Each side of a humanoid's torso ends in a plate that carries the whole arm. Design that plate; we need 20 a year. Take the shoulder axis as x, outward, with x = 0 at the plate's inner face.

The drive sits inside the torso: 80 mm across, its face at x = -0.2, six M4 threads on 72.5 mm. Its bearing ring, 65 mm outside and 53 inside, stands 2.2 mm proud and must be centred and clamped. The output, 48 mm across, turns inside the ring, and the arm's hub begins at x = 9. The torso's front and back plates have their inner faces at y = ±45 and bring M4 screws at x = 4, 30 mm above and below the axis. The drive peaks at 57 N m, and an arm held out sideways with 2 kg adds a bending moment of 40 N m about the fore-aft axis.

The part is a drive seat that closes a box between two plates. I mill it from 8 mm 6061 plate on both sides and drill the edges in a jig. 8 mm is what the arm's hub leaves with a 1 mm running gap, and an M4 thread in the edge still has 2 mm of metal on each side.

It is 90 mm deep, to fill the space between the torso's plates, and 84 mm high. A 65 mm recess, 2 mm deep, centres the bearing ring from inside. The 56 mm opening leaves a rim that clamps it, as 0.2 mm stays open between plate and housing. The screw heads are sunk 4.2 mm in the outer face, clear of the turning hub.

Four edge threads carry the arm. The drive's peak gives 57 / 0.09 / 2 = 317 N on each, and the outstretched arm 40 / 0.06 / 2 = 333 N. They act at right angles, so together they make √(317² + 333²) = 460 N. That is light for M4, so the cheaper 6061 will do. The threads end well short of the drive's screw holes.

The part in CadQuery (millimetres):

```python
"""Shoulder plate, drawn in its place in the torso: x outward, y backward, z up.

The brief's x = 0 is x = 182 here, and the shoulder axis lies at y = 0, z = 430.
"""

import cadquery as cq

SHOULDER_Z = 430
PITCH = 0.7
CLEAR = 4.5
SUNK = 7.5  # counterbores
LEAD_IN = 0.4

PLATE = 8  # thickness of the links' plates
PILOT = 65
OPENING = 56
MOUNT_CIRCLE = 72.5
SCREW = 4
COUNT = 6
PILOT_HEIGHT = 2

TORSO_SIDE = 182
TORSO_DEPTH = 45  # half the room between the front and the back plate
TORSO_SCREWS = [(z, 0) for z in (-30, 30)]

part = (
    cq.Workplane("YZ", origin=(TORSO_SIDE, 0, SHOULDER_Z))
    .rect(2 * TORSO_DEPTH, 84)
    .extrude(PLATE)
    .edges("|X")
    .fillet(4)
)

# The ring that carries a drive's housing: centred by the bearing's outer ring, which it clamps.
inner = cq.Plane(origin=(TORSO_SIDE, 0, SHOULDER_Z), xDir=(0, 0, -1), normal=(-1, 0, 0))
outer = cq.Plane(origin=(TORSO_SIDE + PLATE, 0, SHOULDER_Z), xDir=(0, 0, -1), normal=(1, 0, 0))
part = part.copyWorkplane(cq.Workplane(inner)).cboreHole(OPENING, PILOT, PILOT_HEIGHT)
part = (
    part.faces("<X")
    .edges("%CIRCLE")
    .edges(cq.selectors.RadiusNthSelector(-1))
    .chamfer(LEAD_IN)
)
part = (
    part.copyWorkplane(cq.Workplane(outer))
    .polarArray(MOUNT_CIRCLE / 2, 180 / COUNT, 360, COUNT)
    .cboreHole(CLEAR, SUNK, SCREW + 0.2)
)

# Blind threads, drilled three pitches deeper.
depth = 2.5 * SCREW
for way in (1, -1):
    edge = cq.Plane(
        origin=(TORSO_SIDE + 4, way * TORSO_DEPTH, SHOULDER_Z),
        xDir=(0, 0, 1),
        normal=(0, way, 0),
    )
    part = (
        part.copyWorkplane(cq.Workplane(edge))
        .pushPoints(TORSO_SCREWS)
        .cboreHole(round(SCREW - PITCH, 1), SCREW, depth, depth + 3 * PITCH)
    )

result = part
```
